Holds a small plastic crank gear on the moulded frame of a toy and is the axle it spins on.

- Gear: hub 3.7 mm long, bore 1.35 mm. It must keep about 0.2 mm of end play without adjustment.
- Frame: a boss of glass-filled nylon, 3.6 mm across and 2.9 mm thick, open at the front. Its hole will be shaped to suit the pin. This nylon cracks if it is stretched hard.
- A crank boss on the gear circles the axis and comes within 1.6 mm of it. A link sweeps across 4.8 mm in front of the frame's face.
- The link loads the gear with up to 4.6 N, 5.3 mm in front of the frame's face, 18 times a second. The bearing is greased.
- Fitted from the front, through the gear, in one stroke.
- 400,000 a year, at the lowest price.

One stroke from the front, with the end play built in, calls for a headed pin with a shoulder. The smooth journal is 1.3 mm in diameter and 5.6 mm long: 3.9 mm for the gear and its play, and 1.7 mm inside the frame, where it takes the bending. There the stress is 4.6 N × 5.3 mm / 0.216 mm³ = 113 MPa, moderate for 304 steel.

Behind the shoulder a tip of 1.0 mm diameter runs on for 1.1 mm. Its knurl holds in the nylon with little stretch, and passes through the gear's bore without scoring it. Twelve straight ridges, rolled on over 0.7 mm, make it 1.08 mm across. The frame's hole for the tip is 0.99 mm and may come out of the mould at up to 1.045 mm: there a plain tip would be 0.045 mm loose, while the ridges still overlap the nylon by 0.035 mm on the diameter. The shoulder stops on a step in the frame, which sets the play without a gauge.

The head is 2.2 mm across and 0.45 mm high, inside the circling crank boss and under the link. Cold heading forms it from wire with hardly any waste.

The part in OpenSCAD (millimetres):

```openscad
// Crank pin.

$fn = 96;

LEAD_IN = 0.2;  // length of the chamfer on the tip's end
JOURNAL_D = 1.3;
TIP_D = 1;
PIN_HEAD_D = 2.2;
PIN_HEAD_H = 0.45;
GEAR_PILOT = 1.7;
TIP_L = 1.1;
KNURL_D = 1.08;  // across the ridges, which bite into the frame and clear the gear's bore
KNURL_RIDGES = 12;
KNURL_FROM = 0.1;  // from the shoulder toward the tip's end
KNURL_TO = 0.8;
END_PLAY = 0.1;
ROCKER_HUB = 3.1;
PLATE_Z = -ROCKER_HUB - END_PLAY;
CRANK_HUB_Z = [PLATE_Z + END_PLAY, 0.6];
CRANK_PIN = [JOURNAL_D, CRANK_HUB_Z[1] + END_PLAY - PLATE_Z + GEAR_PILOT, TIP_L];

// (r, z) of a shouldered pin, from tip to head; its head bears on z = 0.
function pin_profile(journal_d, journal_l, tip_l) =
    let (r = journal_d / 2, tip = TIP_D / 2, head = PIN_HEAD_D / 2, end = -journal_l - tip_l)
    [
        [0, end],
        [tip - 0.12, end],
        [tip, end + LEAD_IN],
        [tip, -journal_l],
        [r, -journal_l],
        [r, 0],
        [head, 0],
        [head, PIN_HEAD_H - 0.2],
        [head - 0.2, PIN_HEAD_H],
        [0, PIN_HEAD_H]
    ];

// straight knurl on the tip
module knurl() {
    for (i = [0 : KNURL_RIDGES - 1])
        rotate([0, 0, (i + 0.5) * 360 / KNURL_RIDGES])
            translate([TIP_D / 2, 0, 0])
                cylinder(r = (KNURL_D - TIP_D) / 2, h = KNURL_TO - KNURL_FROM);
}

module pin(sizes) {
    union() {
        rotate_extrude()
            polygon(pin_profile(sizes[0], sizes[1], sizes[2]));
        translate([0, 0, -sizes[1] - KNURL_TO])
            knurl();
    }
}

pin(CRANK_PIN);
```
